The rear castors of a cleaning robot are shorter than the gap under its deck. Something has to bridge the difference.

- Deck: 4 mm steel, underside 131 mm above the floor, with a 9 mm hole over each castor.
- Castor: its seat is 54 mm above the floor, with an M10 stem 14 mm long. Its wheel's axle is 20 mm above the floor and trails the stem by 8 mm.
- Load: 200 N upward, and 100 N sideways at the axle when the wheel catches a threshold, from any direction.
- Splashed with water and detergent.
- 4,000 a year.

The castor swivels, so the side load comes from all round and a round post suits it. It is 131 - 54 = 77 mm long and 20 mm across.

The worst moment is at the deck, when the side load and the wheel's trail bend the post the same way: 100 N × 111 mm + 200 N × 8 mm = 12.7 N m. Around the M8 bore the section modulus is about 765 mm³, so the stress is 17 MPa, very little for 6061-T6. The diameter serves more to give the joint a broad foot: over a 9.5 mm radius the moment adds only about 1,340 N to the screw, and the upward load takes 200 N of that off again.

Aluminium bar turns quickly and stands splashes of water without a coating; detergent is to be tested. The foot is tapped M10, 17 deep, so the 14 mm stem seats before it bottoms. The top is tapped M8, 16 deep, for a screw through the deck. Both ends have a 0.5 mm chamfer.

The model, in CadQuery:

```python
"""Castor post. z points up from its lower end, which sits on the castor 54 mm above the floor."""

import cadquery as cq

FOOT_Z = 135
DECK_T = 4
DECK_Z = FOOT_Z - DECK_T
POST_D = 20
REAR_CASTOR = dict(d=40, trail=8, high=54, stem=14)


def tapped(body, face, d, depth, pitch):
    """A blind tapped hole that goes in at the middle of a face."""
    body = body.faces(face).workplane().hole(d, depth)
    return body.faces(face).workplane().hole(round(d - pitch, 1), depth + 3 * pitch)


POST_L, POST_THREADS = DECK_Z - REAR_CASTOR["high"], ((10, 17, 1.5), (8, 16, 1.25))

post = cq.Workplane("XY").circle(POST_D / 2).extrude(POST_L).faces("<Z or >Z").edges().chamfer(0.5)
post = tapped(post, "<Z", *POST_THREADS[0])
post = tapped(post, ">Z", *POST_THREADS[1])

result = post
```
